A surgeon at a microscope rests both forearms on this cushion for hours. The datum is the stand's axis, with x to the right, y away from the user, and z = 0 at the cushion's underside.

- The user's body is stopped by hip supports at y = 33 to 40, in the middle.
- The elbows lie beside the waist, near x = ±260, y = 0. The hands meet in front, near y = 100.
- An aluminium plate, 7.94 mm thick, carries the cushion. Its underside is at z = 0 and bears on two posts. It will be cut 18 mm inside whatever outline is chosen, with five 16 mm holes across its middle part. Four M5 threads for the posts' screws go right through it, at x = ±154, y = 70 and x = ±237, y = 57.
- Lean: 300 N, anywhere.
- At most 720 mm wide.
- Blood and disinfectant must wipe off; no seams.
- Yearly need: 100.

A sewn cover would have seams, so the cushion is self-skinning foam, poured over its plate in a mould. The foam fills the plate's five 16 mm holes, which keeps it from shifting. They are straight and end flush with the underside, so they don't hold it down; its bond to the plate does, and the plate is roughened and primed before the pour. A waxed M5 x 8 set screw closes each of the four threads meanwhile, or foam would fill them too, and comes out from below once the foam has set.

In plan it is a C, 640 mm wide and 200 mm deep, drawn in tangent arcs. The ends reach back to y = -50, so the elbows lie well inside the edge. The hollow stops at y = 44, which clears the body by 4 mm at its foremost, and 106 mm of depth remains in the middle for the wrists.

The cushion is 24 mm thick, so 16 mm of foam covers the plate. Toward its edge it thins: the top is level only from 32 mm inside the outline, so no hard rim presses into the forearm. The outline is widest 10 mm above the underside. The mould parts there, and neither half has an undercut.

CAD program (FreeCAD, mm):

```python
"""Arm rest."""

import FreeCAD as App
import Part
from FreeCAD import Vector
from math import acos, degrees

Z = Vector(0, 0, 1)
REST_W, REST_T, REST_FRONT, REST_REAR, REST_THROAT = 640, 24, 150, -50, 44
REST_EDGE = [(13, 0), (3.5, 4.5), (0, 10), (4, 16), (15, 21), (32, REST_T)]  # inset and height: the cushion thins toward its edge
CORE_T, CORE_INSET, CORE_KEY_D = 7.94, 18, 16
REST_FRONT_R, REST_SHOULDER_R, REST_END_R, REST_HOLLOW_R, REST_THROAT_R = 950, 95, 58, 100, 430


def rest_outline(inset=0):
    """Tangent arcs: the long front, the shoulder, the round end, and the hollow that fits the surgeon."""
    half = REST_W / 2
    front, throat = Vector(0, REST_FRONT - REST_FRONT_R, 0), Vector(0, REST_THROAT - REST_THROAT_R, 0)
    shoulder = Vector(half - REST_SHOULDER_R, front.y + ((REST_FRONT_R - REST_SHOULDER_R) ** 2 - (half - REST_SHOULDER_R) ** 2) ** 0.5, 0)
    drop = shoulder.y - REST_REAR - REST_END_R
    end = Vector(shoulder.x + ((REST_SHOULDER_R - REST_END_R) ** 2 - drop**2) ** 0.5, REST_REAR + REST_END_R, 0)
    a, b, c = REST_THROAT_R - REST_HOLLOW_R, (end - throat).Length, REST_HOLLOW_R + REST_END_R
    turn = App.Rotation(Z, degrees(acos((a * a + b * b - c * c) / (2 * a * b))))
    hollow = throat + turn.multVec((end - throat).normalize()) * a

    def toward(centre, other, r):
        return centre + (other - centre).normalize() * r

    def flip(p):
        return Vector(-p.x, p.y, p.z)

    joints = [
        toward(front, shoulder, REST_FRONT_R - inset),
        toward(shoulder, end, REST_SHOULDER_R - inset),
        toward(end, hollow, REST_END_R - inset),
        toward(throat, hollow, REST_THROAT_R + inset),
    ]
    rounds = [(shoulder, REST_SHOULDER_R - inset), (end, REST_END_R - inset), (hollow, REST_HOLLOW_R + inset)]
    side = []  # start, middle and end of each arc on the right
    for (centre, r), p, q in zip(rounds, joints, joints[1:]):
        side.append((p, toward(centre, (p + q) * 0.5, r), q))

    arcs = [Part.Arc(flip(joints[0]), Vector(0, REST_FRONT - inset, 0), joints[0])]
    arcs += [Part.Arc(p, m, q) for p, m, q in side]
    arcs.append(Part.Arc(joints[-1], Vector(0, REST_THROAT + inset, 0), flip(joints[-1])))
    arcs += [Part.Arc(flip(q), flip(m), flip(p)) for p, m, q in reversed(side)]
    return Part.Wire([arc.toShape() for arc in arcs])


def rest_core():
    core = Part.Face(rest_outline(CORE_INSET)).extrude(Z * CORE_T)
    keys = [Part.makeCylinder(CORE_KEY_D / 2, CORE_T, Vector(x, 97 - x * x / 1600, 0)) for x in range(-120, 121, 60)]  # the foam keys into these
    return core.cut(keys)


def rest_body():
    sections = [rest_outline(inset).translated(Vector(0, 0, z)) for inset, z in REST_EDGE]
    return Part.makeLoft(sections, True, False, False, 8)


result = rest_body().cut(rest_core())
Part.show(result)
```
